To drill with a mill-drill, a keyless chuck has to be joined to the spindle by an arbor that the user can change. Measured from the spindle's nose, the Morse 3 socket is 23.825 mm wide, narrows by 0.0502 mm per mm and is 85 mm deep, and an M12 drawbar reaches down to 63.5 mm above the nose; the chuck's back lies 15.5 mm below the nose, and its B16 socket is 15.733 mm at the mouth, narrows by 0.05 mm per mm and takes 24 mm. Drilling pushes up with 800 N, the torque peaks at 2.8 N·m at up to 2,500 rpm, both tapers are knocked loose now and then, and 3,000 arbors are needed a year.

Two tapers on one axis carry everything, so their fit and hardness decide this part. It is turned from 42CrMo4, induction-hardened to 50 HRC and ground on both cones, so that they run true to each other and survive being knocked loose. Grinding them between centres takes a 60° centre at each end, and a plain tapped hole would leave the upper end without one. The thread's mouth is therefore countersunk at 60° to 14 mm across; that is 3.3 mm deep, down to the 10.2 mm tapping hole, and leaves the drawbar 14.2 mm of full thread.

The Morse shank reaches 81 mm up, 4 mm short of the socket's end. Its top is tapped M12, 24 mm deep; the drawbar reaches 17.5 mm into that, and engages the 14.2 mm below the countersunk mouth. Hardening stops 2 mm below the thread, because the wall round it is only about 4 mm and should stay tough.

The B16 cone runs on 8 mm above the chuck's back. The grinding wheel's relief groove therefore lies outside the chuck, and the 24 mm seat bears over all but the 0.5 mm chamfer at its end.

No key is needed. Under 800 N and with a friction of 0.1, the cone is pressed with 800/(0.025 + 0.1) = 6.4 kN and holds 0.1 × 6,400 × 0.0076 = 4.9 N·m, against 2.8.

The model, in OpenSCAD:

```openscad
// Arbor. Morse 3 shank, tapped M12, and B16 chuck seat; z = 0 is the Morse gauge line, at the spindle's nose.

$fn = 96;
eps = 0.01;

PITCH = 1.75;  // M12
TAP_DRILL = 10.2;
CENTRE_DEPTH = 2.2;  // 60 degree centre hole in the B16 end
UNDERCUT_R = 1;  // at the shoulders of hardened shafts
UNDERCUT_DEPTH = 0.3;
FLANK = tan(30);
MT3_D = 23.825;
MT3_TAPER = 0.0502;
MT3_L = 81;
MT3_DRAW = 0.3;  // how far the drawbar pulls the shank in past its first touch
B16_D = 15.733;
B16_TAPER = 0.05;
B16_L = 24;
NOSE_Z = -19.5;  // this and the next are heights from the underside of the spindle's box
CHUCK_Z = -35;
DRAWBAR_D = 12;
ARBOR_TAP_L = 24;
ARBOR_MOUTH_D = 14;  // 60 degree centre at the thread's mouth, for grinding

// The radius of the Morse 3 taper at this depth from its gauge line.
function morse(depth) = (MT3_D - MT3_TAPER * depth) / 2;

// A round relief for the grinding wheel, from the shoulder down to a taper
// that has radius r at this height.
function undercut(height, r, taper) =
    let (
        half_angle = atan(taper / 2),
        end = 180 - half_angle
            + acos((UNDERCUT_R - UNDERCUT_DEPTH) * cos(half_angle) / UNDERCUT_R),
        centre = r - UNDERCUT_DEPTH + UNDERCUT_R,
        steps = 36
    )
    [for (i = [0 : steps])
        let (a = 90 + (end - 90) * i / steps)
        [centre + UNDERCUT_R * cos(a), height + UNDERCUT_R * sin(a)]];

// A blind tapped hole, drilled two pitches deeper than the thread,
// that ends in the drill's point. Its mouth is countersunk at 60 degrees.
module tap(size, depth, mouth) {
    drilled = depth + 2 * PITCH;
    rotate_extrude()
        polygon([
            [0, eps],
            [mouth / 2 + FLANK * eps, eps],
            [size / 2, -(mouth - size) / 2 / FLANK],
            [size / 2, -depth],
            [TAP_DRILL / 2, -depth],
            [TAP_DRILL / 2, -drilled],
            [0, -drilled - 0.3 * TAP_DRILL]
        ]);
}

B16_END = CHUCK_Z - NOSE_Z - B16_L;
MORSE_CONE = [for (depth = [MT3_L - 1, -5]) [morse(depth - MT3_DRAW), depth]];
B16_CONE = [for (z = [B16_L + 8, 0.5])
    [(B16_D + B16_TAPER * (z - B16_L)) / 2, B16_END + z]];

small = MORSE_CONE[0][0];
large = MORSE_CONE[1][0];
shoulder = B16_CONE[0][1] + UNDERCUT_R;

module arbor() {
    difference() {
        rotate_extrude()
            polygon(concat(
                [[0, MT3_L], [small - 1, MT3_L]],
                MORSE_CONE,
                [[large - 1, shoulder]],
                undercut(B16_CONE[0][1], B16_CONE[0][0], B16_TAPER),
                [
                    B16_CONE[1],
                    [B16_CONE[1][0] - 0.5, B16_END],
                    [FLANK * CENTRE_DEPTH, B16_END],
                    [0, B16_END + CENTRE_DEPTH]
                ]
            ));
        translate([0, 0, MT3_L])
            tap(DRAWBAR_D, ARBOR_TAP_L, ARBOR_MOUTH_D);
    }
}

arbor();
```
